- Keeps bath vapour out of the electronics above, round two port tubes.
- Datum: pump axis; x right, y rearward.
- It fills a 4 mm gap between a lower plate, 167 mm square, and a pan floor 100 mm wide from y −69 to 74. An earthing strip rises directly behind y 74.
- Spacers 8 mm across set the gap, at (±40, 61) and (±26, −61).
- The plate's opening for the pump parts must stay clear: x ±45, y −52 to 14, with a bay at x −45 to −33 up to y 20.
- Tubes of 12.7 mm rise at (±27, 30) and bend rearward at 25.4 mm radius, starting 10 mm below the gap. Slots 14 mm wide surround them in both sheets, y 23 to 45 at most.
- Up to 100 °C, the hottest fluid in the tubes; 2,000 a year.

The sheets' slots are wider than the tubes, so the gasket must seal twice: round each tube, and between the sheets round each slot. Closed-cell silicone sponge is soft enough for both and stands the hot tubes.

It is cut 6 mm thick, and the spacers stop it at 4 mm, a squeeze of 33%.

The tubes already lean rearward in the gap, so their openings are slots, 11.2 mm wide and 13 mm long, centred at y 33.3. At the gap's mid-height that leaves about 0.75 mm of grip all round.

The outline is 103 × 145 mm. It overhangs the pan by 1.5 mm at the sides and 2 mm in front, but is flush at the rear, where the earthing strip passes. The middle opening copies the plate's, bay included, and 8 mm holes fit the spacers. One steel-rule die cuts it all.

CAD program (CadQuery, mm):

```python
"""Riser gasket. Keeps vapour out of the head: it grips both tubes, and the bridge plate squeezes it against the riser all round their slots."""

import cadquery as cq

SIDES = (1, -1)
RISER_GASKET = 6
SPACER = (4.3, 8)
RISER_W, RISER_FRONT, RISER_REAR = 100, -69, 74
POSTS = [(s * x, y) for x, y in ((40, 61), (26, -61)) for s in SIDES]
WELL = [(-45, -52, 6), (45, -52, 6), (45, 14, 6), (-33, 14, 1.5), (-33, 20, 4), (-45, 20, 6)]  # opening for the wet parts, with a bay for the left pump rod
RISER_SEAL = (RISER_W + 3, RISER_REAR - RISER_FRONT + 2, 3)
RISER_SEAL_Y = RISER_REAR - RISER_SEAL[1] / 2  # flush at the rear, where the earthing strip passes
PORT_X = 27
PORT_TUBE_Y = 30
TUBE_SEAL, TUBE_SEALS = (13, 11.2), [(s * PORT_X, PORT_TUBE_Y + 3.3) for s in SIDES]  # 0.75 tight all round the tube's bend


def outline(points, height):
    """A prism through points; a third number is that corner's radius."""
    body = cq.Workplane("XY").polyline([p[:2] for p in points]).close().extrude(height)
    for x, y, r in (p for p in points if len(p) == 3):
        body = body.edges(cq.selectors.NearestToPointSelector((x, y, height / 2))).fillet(r)
    return body


tube_slots = cq.Workplane("XY").pushPoints(TUBE_SEALS).slot2D(*TUBE_SEAL, angle=90).extrude(RISER_GASKET)
post_holes = cq.Workplane("XY").pushPoints(POSTS).circle(SPACER[1] / 2).extrude(RISER_GASKET)

gasket = (
    cq.Workplane("XY")
    .center(0, RISER_SEAL_Y)
    .rect(*RISER_SEAL[:2])
    .extrude(RISER_GASKET)
    .edges("|Z")
    .fillet(RISER_SEAL[2])
    .cut(outline(WELL, RISER_GASKET))
    .cut(tube_slots)
    .cut(post_holes)
)

result = gasket
```
